Wanted: a housing that lines up an LED, its lens and a colour filter. Quantity 15 a year, three to a stand.

From the mounting face downward it encloses:

- the LED's board, 20 mm across and 1.6 mm thick, glued to the bracket above; its leads leave upward through holes in the bracket
- a lens, 20 mm across and 10.6 mm high, glued to the board
- a glass filter, 25 mm across and 3.5 mm thick, on an O-ring of 23 mm bore and 1 mm cord that cushions it

The bracket above has two 4.5 mm holes at diagonal corners of a 22.5 mm square, for M4 screws that enter 5 mm. A thin cover plate below holds the filter in with M4 screws that enter 6.5 mm. Glass and lens mustn't touch. No light may leave sideways, since it would bypass the filter. Neighbouring modules hang about 40 mm apart. The LED gives off 2.1 W in short flashes.

The stack sets the height: 1.6 + 10.6 mm for board and lens, 0.3 mm of air, then 3.5 mm of glass, 16 mm in all. I mill it from 6061-T6. The solid wall stops light at the sides and soaks up the LED's short bursts of heat.

A 21 mm bore passes board and lens with 0.5 mm to spare all round. From below, a seat 25.4 mm wide and 4.3 mm deep takes the filter and the O-ring. The O-ring has 0.8 mm for its 1 mm cord, so it is squeezed by a fifth and keeps the glass from rattling.

The outside is 30 mm square, well inside the 40 mm spacing. Four M4 threads on the 22.5 mm square run right through and serve both ends: 5 + 6.5 mm of screw fits in 16 mm. The wall between a thread and the filter's seat is 1.2 mm. A 0.4 mm chamfer leads the glass in and thins that wall to 0.8 mm at the lower face, its thinnest spot.

The part in FreeCAD (millimetres):

```python
"""LED body."""

import math
import FreeCAD as App
import Part
from FreeCAD import Vector

M4 = (4, 0.7)
EDGE_BREAK = 0.4
LED_BODY_W, LED_BODY_H, LED_BODY_R, LED_BORE, LED_BOLT_PITCH = 30, 16, 1.5, 21, 22.5
EXCITER_D = 25
EXCITER_T = 3.5
EXCITER_PLAY = 0.4
CUSHION_ROOM = 0.8


def corners(width, length):
    return [(x * width / 2, y * length / 2) for x, y in ((1, 1), (-1, 1), (-1, -1), (1, -1))]


def rims(piece, z, d):
    """The round edges of one diameter at one height."""
    return [
        edge for edge in piece.Edges
        if isinstance(edge.Curve, Part.Circle)
        and math.isclose(2 * edge.Curve.Radius, d)
        and abs(edge.Curve.Center.z - z) < 1e-6
    ]


LED_SPOTS = corners(LED_BOLT_PITCH, LED_BOLT_PITCH)

bottom = Vector(0, 0, -LED_BODY_H)

body = Part.makeBox(LED_BODY_W, LED_BODY_W, LED_BODY_H, Vector(-LED_BODY_W / 2, -LED_BODY_W / 2, -LED_BODY_H))
body = body.makeFillet(LED_BODY_R, [e for e in body.Edges if e.BoundBox.ZLength > LED_BODY_H / 2])

body = body.cut(Part.makeCylinder(LED_BORE / 2, LED_BODY_H, bottom))
body = body.cut(Part.makeCylinder((EXCITER_D + EXCITER_PLAY) / 2, EXCITER_T + CUSHION_ROOM, bottom))
for x, y in LED_SPOTS:
    body = body.cut(Part.makeCylinder(M4[0] / 2, LED_BODY_H, Vector(x, y, -LED_BODY_H)))

body = body.makeChamfer(EDGE_BREAK, rims(body, -LED_BODY_H, EXCITER_D + EXCITER_PLAY))

result = body
Part.show(result)
```
